We need the driven pulley for two joints of a robot arm. It sits on the end of a reducer's hollow input shaft and takes an HTD 3M belt, 6 mm wide. It has 52 teeth; the drive ratios are settled.

Datum: the shaft's end face. The shaft is 30 mm outside and 21 mm inside, with three M2.5 threads, 6 mm deep, on a 25.5 mm circle. The middle of the belt runs 2.5 mm beyond the end face. Behind it, other screw heads begin 3.5 mm from the end face. In one of the two joints a fixed cable sleeve of 19.8 mm passes through the shaft and the pulley. The motor's pinion has a rim on the side away from the reducer only.

Torque peaks at 1.8 N m, speed at about 3,400 rpm. Eight hundred a year.

Room along the shaft is short, so the pulley is built around the shaft's end instead of behind it. A 30.03 mm pilot, 2.5 mm deep, slips over the shaft and centres the teeth. The whole part is 9 mm long and stays 1 mm off the screw heads behind it.

A 3.5 mm web bears on the end face. Its bore is 21 mm, like the shaft's, so the cable sleeve keeps its clearance. The three M2.5 heads sink into a 3 mm deep well. At about 1.5 kN each they grip 3 × 1.5 kN × 0.15 × 12.75 mm = 8.6 N m, against 1.8.

The teeth are 8 mm wide for a 6 mm belt. There is one rim, on the reducer's side; the pinion's rim guards the other edge. With a single rim, the teeth can be cut from the open end.

6061 aluminium keeps the fast end of the drive light. The blank is turned, then toothed and drilled on the mill.

The model, in CadQuery:

```python
"""Shoulder pulley. Its rim's face on the reducer's side lies on z = 0 and the shaft's end face on z = 2.5; Z points away from the reducer."""

import math
import cadquery as cq

LEAD_IN = 0.5
SLIP = 0.03  # the pilot is this much over the shaft

SHAFT_D = 30
BORE = 21
WHEEL = 52
BELT_PITCH = 3
PITCH_LINE = 0.38
GROOVE_W, GROOVE_DEPTH, GROOVE_FLANK = 2, 1.25, 18
RIM_T = 1
RIM_H = 1.8
TEETH_W = 8
WHEEL_L = RIM_T + TEETH_W
WHEEL_PILOT = 2.5
WHEEL_WEB = 3.5
WHEEL_SCREWS = 3


def tip_radius(teeth):
    return teeth * BELT_PITCH / (2 * math.pi) - PITCH_LINE


def tooth_grooves(teeth):
    """Round-bottomed grooves with flared flanks."""
    r = GROOVE_W / 2
    flank = math.radians(GROOVE_FLANK)
    x, y = -r * math.sin(flank), r * math.cos(flank)
    mouth_x, mouth_y = x + 0.9 * math.cos(flank), y + 0.9 * math.sin(flank)
    groove = (
        cq.Workplane("XY")
        .moveTo(x, y)
        .threePointArc((-r, 0), (x, -y))
        .lineTo(mouth_x, -mouth_y)
        .lineTo(mouth_x, mouth_y)
        .close()
        .extrude(TEETH_W)
        .val()
    )
    return (
        cq.Workplane("XY", origin=(0, 0, RIM_T))
        .polarArray(tip_radius(teeth) - GROOVE_DEPTH + r, 0, 360, teeth)
        .eachpoint(lambda loc: groove.moved(loc), True)
    )


r, bore, pilot = tip_radius(WHEEL), BORE / 2, SHAFT_D / 2 + SLIP / 2
well, seat = pilot + 1, WHEEL_PILOT + WHEEL_WEB
wheel_outline = [
    (pilot + LEAD_IN, 0), (r + RIM_H, 0), (r + RIM_H, RIM_T), (r, RIM_T), (r, WHEEL_L), (well, WHEEL_L),
    (well, seat), (bore, seat), (bore, WHEEL_PILOT), (pilot, WHEEL_PILOT), (pilot, LEAD_IN),
]

wheel_holes = (
    cq.Workplane("XY", origin=(0, 0, seat))
    .polarArray((SHAFT_D + BORE) / 4, 0, 360, WHEEL_SCREWS)
    .circle(2.7 / 2)
    .extrude(-WHEEL_WEB)
)

result = (
    cq.Workplane("XZ")
    .polyline(wheel_outline)
    .close()
    .revolve(360, (0, 0, 0), (0, 1, 0))
    .cut(tooth_grooves(WHEEL))
    .cut(wheel_holes)
)
```
